A server drive needs a lid that presses heat pads onto its board, carries their heat away and keeps electrical noise in. Measured in mm from the plug's tips, the centreline and the drive's underside, the base's rim (99.9 x 69.5, corners 3.5, from x 0.3) lies at z 7 with a rebate 1.05 inside its edge, 1 deep; its six M2 bosses, 4.2 across, end at z 10 at x 5.8, 50.25 and 94.7, y ±29.25; and its plug notch, 43.7 wide around y 4.8, is open above z 6.2. Pads push back with about 90 N, at z 10.2 over memory (x 12 to 96, y -21 to 19), 10.0 behind a 23-square controller at (28, 4.8) and 13.2 over two capacitors (x 58 to 85, y ±26.3), while the finished top, with 4.5 countersunk heads and a 92 x 50 x 0.1 label, must lie between z 14.5 and 15; yearly need 500,000.

Pads at three heights call for a shaped inner face, and the volume suits a die casting in aluminium A380. The top is at 14.8 mm and the ceiling 1.6 mm thick, with a flat pedestal reaching down to the memory pads.

Solid, that pedestal would be 4.6 mm thick and slow to freeze. Eighteen pockets, cored 3 mm deep from above, leave 1.6 mm of skin, and the label hides them.

Six posts land on the base's bosses, so screw force passes straight down and does not dish the lid onto the pads. Their holes are cored with taper and need no drilling; the heads sit 0.2 mm below the top.

A lip drops 0.8 mm into the rebate with 0.15 mm of play and covers the seam. An apron of the same depth closes the notch above the plug. The outer wall leans 9°, but its first millimetre only 1.5°, so that the gate trims flush.

CAD program (FreeCAD, mm):

```python
"""Cover."""

from math import atan2, degrees, radians, tan

import FreeCAD as App
import Part
from FreeCAD import Vector

LENGTH = 100.2
HEIGHT = 14.8
CASE_START, CASE_W, CORNER_R, SEAM_Z = 0.3, 69.5, 3.5, 7
CASE_L, CASE_X = LENGTH - CASE_START, (LENGTH + CASE_START) / 2
COVER_DRAFT, COVER_EDGE_R = 9, 2
TRIM_LAND, LAND_DRAFT = 1, 1.5  # the cover's wall starts nearly upright, so that its gate trims flush
NOTCH_W = 43.3
WALL = 2.3
COVER_SKIN = 1.6
SKIRT = 1.05
LIP_H = 0.8
LIP_PLAY = 0.15
INNER_R, FLOOR_R = 1.2, 0.8
INNER_DRAFT = 4
COVER_INNER_DRAFT = 6
APRON_T = 1.8
POST_W = 6.6
BLOCK_Y = 26.9
BOSS_Z = 10
PEDESTAL_X, PEDESTAL_Y, FRONT_PEDESTAL_Y = (12, 40.5), 20.5, (-21.5, 17)
POCKETS, POCKET_W, POCKET_PITCH, POCKET_X = 18, 2.8, 4.6, 54.7  # they core the pedestal out, under the label
FLANK = 17
CREST_R, ROOT_R = 0.2, 0.3
HEAD_D = 4.5
SCREW_INSET = 5.5
SCREW_SINK = 0.2
SCREW_HOLE = 2.5
SCREW_X, SCREW_Y = (CASE_START + SCREW_INSET, CASE_X, LENGTH - SCREW_INSET), CASE_W / 2 - SCREW_INSET
LABEL_L, LABEL_W, LABEL_T, LABEL_R, LABEL_PLAY = 92, 50, 0.1, 2, 0.5
PLUG_Y = 4.8
BOARD_Z = 6.2
BOARD_T = 1.6
BOARD_TOP = BOARD_Z + BOARD_T
CONTROLLER = (23, 23, 1.7)
CONTROLLER_AT = (28, PLUG_Y)
FLASH = (12, 18, 1.3)
PAD_T = 1.5
SQUEEZE = 0.4
PAD_GAP = PAD_T - SQUEEZE
BACKING_Z, PEDESTAL_Z, CEILING_Z = BOARD_TOP + 2 * PAD_GAP, BOARD_TOP + FLASH[2] + PAD_GAP, HEIGHT - COVER_SKIN


def spaced(count, pitch, middle=0):
    return [middle + (n - (count - 1) / 2) * pitch for n in range(count)]


SIDES = (-1, 1)
SCREWS = [(x, side * SCREW_Y) for x in SCREW_X for side in SIDES]


def rectangle(length, width, x, y):
    """The corners of a rectangle centred on (x, y), anticlockwise."""
    return [(x + i * length / 2, y + j * width / 2) for i, j in ((-1, -1), (1, -1), (1, 1), (-1, 1))]


def drafted(corners, radius, z, height, angle):
    """A plan with rounded square corners, listed anticlockwise, extruded up (+) or down (-) with draft."""
    levels = sorted([(z, 0), (z + height, abs(height) * tan(radians(angle)))])
    points = [Vector(x, y, 0) for x, y in corners]
    faces, arcs = [], []

    # A quarter of a cone at each corner
    for n, point in enumerate(points):
        before = (point - points[n - 1]).normalize()
        after = (points[(n + 1) % len(points)] - point).normalize()
        turn = before.cross(after).z
        centre = point + (after - before) * radius
        centres = [centre + Vector(0, 0, level) for level, _ in levels]
        radii = [radius - turn * inset for _, inset in levels]
        middle = (before - after).normalize()
        arcs.append([(c - after * r, c + middle * r, c + before * r) for c, r in zip(centres, radii)])
        start = after * -1 if turn > 0 else before
        cone = Part.makeCone(radii[0], radii[1], abs(height), Vector(0, 0, 0), Vector(0, 0, 1), 90)
        cone.Placement = App.Placement(
            centres[0], App.Rotation(Vector(0, 0, 1), degrees(atan2(start.y, start.x)))
        )
        faces += [face for face in cone.Faces if isinstance(face.Surface, Part.Cone)]

    # Flat walls between the corners, then the floor and the top
    rims = [], []
    for n, corner in enumerate(arcs):
        wall = [(last[2], arc[0]) for last, arc in zip(arcs[n - 1], corner)]
        if (wall[0][1] - wall[0][0]).Length > 1e-6:  # two arcs may meet without a wall
            faces.append(Part.Face(Part.makePolygon([*wall[0], *reversed(wall[1]), wall[0][0]])))
            for rim, ends in zip(rims, wall):
                rim.append(Part.LineSegment(*ends).toShape())
        for rim, arc in zip(rims, corner):
            rim.append(Part.Arc(*arc).toShape())
    faces += [Part.Face(Part.Wire(rim)) for rim in rims]
    return Part.makeSolid(Part.makeShell(faces))


def outline(z, height, angle, inset=0):
    corners = rectangle(CASE_L - 2 * inset, CASE_W - 2 * inset, CASE_X, 0)
    return drafted(corners, CORNER_R - inset, z, height, angle)


def room():
    """The plan inside the walls. The posts stand in from both side walls as far as BLOCK_Y."""
    y = CASE_W / 2 - WALL
    side = []
    for x in SCREW_X:
        x0, x1 = x - POST_W / 2, x + POST_W / 2
        side += [(x0, -y), (x0, -BLOCK_Y), (x1, -BLOCK_Y), (x1, -y)]
    # The end posts fill the corners
    side = [(CASE_START + WALL, -BLOCK_Y), *side[2:-2], (LENGTH - WALL, -BLOCK_Y)]
    return side + [(x, -y) for x, y in reversed(side)]


def cones(low_r, high_r, z, height):
    """A cone at each screw, standing on z."""
    return [Part.makeCone(low_r, high_r, height, Vector(x, y, z)) for x, y in SCREWS]


def cover_inside():
    """Room for the board, with six screw posts and a pedestal behind the memory and controller pads."""
    (x0, x1), (y0, y1) = PEDESTAL_X, FRONT_PEDESTAL_Y
    pedestal = [
        (x0, y0),
        (x1, y0),
        (x1, -PEDESTAL_Y),
        (LENGTH, -PEDESTAL_Y),
        (LENGTH, PEDESTAL_Y),
        (x1, PEDESTAL_Y),
        (x1, y1),
        (x0, y1),
    ]
    backing = rectangle(*CONTROLLER[:2], *CONTROLLER_AT)
    depth = HEIGHT - SCREW_SINK - (HEAD_D - SCREW_HOLE) / 2 - BOSS_Z

    inside = drafted(room(), INNER_R, SEAM_Z, CEILING_Z - SEAM_Z, COVER_INNER_DRAFT)
    inside = inside.cut(
        drafted(pedestal, ROOT_R + CREST_R, PEDESTAL_Z, CEILING_Z - PEDESTAL_Z, -COVER_INNER_DRAFT)
    )
    ceiling = max(inside.Faces, key=lambda face: face.CenterOfMass.z)
    inside = inside.makeFillet(FLOOR_R, ceiling.Edges)
    inside = inside.cut(drafted(backing, INNER_R, BACKING_Z, PEDESTAL_Z - BACKING_Z, -FLANK))
    inside = inside.fuse(outline(SEAM_Z, BOSS_Z - SEAM_Z, COVER_INNER_DRAFT, WALL)).removeSplitter()

    # The edge where the pedestal meets the end wall
    pedestal_end = Vector(LENGTH - WALL, 0, PEDESTAL_Z)
    edge = min(inside.Edges, key=lambda edge: (edge.CenterOfMass - pedestal_end).Length)
    inside = inside.makeFillet(FLOOR_R, [edge])

    inside = inside.fuse(outline(SEAM_Z, -LIP_H, -INNER_DRAFT, WALL))
    return inside.fuse(
        cones(SCREW_HOLE / 2 + depth * tan(radians(COVER_INNER_DRAFT)), SCREW_HOLE / 2, BOSS_Z, depth)
    )


apron_inset = LIP_H * tan(radians(INNER_DRAFT))
apron = Part.makeWedge(
    -APRON_T / 2,
    0,
    -NOTCH_W / 2,
    -NOTCH_W / 2 + apron_inset,
    -APRON_T / 2 + apron_inset,
    APRON_T / 2,
    LIP_H,
    NOTCH_W / 2,
    NOTCH_W / 2 - apron_inset,
    APRON_T / 2 - apron_inset,
)
apron.Placement = App.Placement(
    Vector(CASE_START + APRON_T / 2, PLUG_Y, SEAM_Z), App.Rotation(Vector(1, 0, 0), -90)
)
recess = drafted(
    rectangle(LABEL_L + 2 * LABEL_PLAY, LABEL_W + 2 * LABEL_PLAY, CASE_X, 0),
    LABEL_R + LABEL_PLAY,
    HEIGHT,
    -LABEL_T,
    FLANK,
)
pockets = []
for x in spaced(POCKETS, POCKET_PITCH, POCKET_X):
    y0, y1 = FRONT_PEDESTAL_Y if x < PEDESTAL_X[1] else (-PEDESTAL_Y, PEDESTAL_Y)
    plan = rectangle(POCKET_W, y1 - y0 - 2 * COVER_SKIN, x, (y0 + y1) / 2)
    pocket = drafted(plan, INNER_R, HEIGHT, PEDESTAL_Z + COVER_SKIN - HEIGHT, COVER_INNER_DRAFT)
    floor = min(pocket.Faces, key=lambda face: face.CenterOfMass.z)
    pockets.append(pocket.makeFillet(FLOOR_R, floor.Edges))

cover = outline(SEAM_Z, TRIM_LAND, LAND_DRAFT).fuse(
    outline(
        SEAM_Z + TRIM_LAND,
        HEIGHT - SEAM_Z - TRIM_LAND,
        COVER_DRAFT,
        TRIM_LAND * tan(radians(LAND_DRAFT)),
    )
)
top = max(cover.Faces, key=lambda face: face.CenterOfMass.z)
cover = cover.makeFillet(COVER_EDGE_R, top.Edges)
# The lip in the base's rebate, and the apron that reaches into the notch above the plug
cover = cover.fuse(outline(SEAM_Z, -LIP_H, INNER_DRAFT, SKIRT + LIP_PLAY))
cover = cover.fuse(apron).removeSplitter()
cover = cover.cut(cover_inside())
# Pockets in the pedestal, and seats for the label and the screw heads
cover = cover.cut(pockets)
cover = cover.cut(recess)
cover = cover.cut(
    cones(HEAD_D / 2, HEAD_D / 2 + SCREW_SINK * tan(radians(FLANK)), HEIGHT - SCREW_SINK, SCREW_SINK)
)
cover = cover.cut(
    cones(
        SCREW_HOLE / 2,
        HEAD_D / 2,
        HEIGHT - SCREW_SINK - (HEAD_D - SCREW_HOLE) / 2,
        (HEAD_D - SCREW_HOLE) / 2,
    )
)

result = cover
Part.show(result)
```
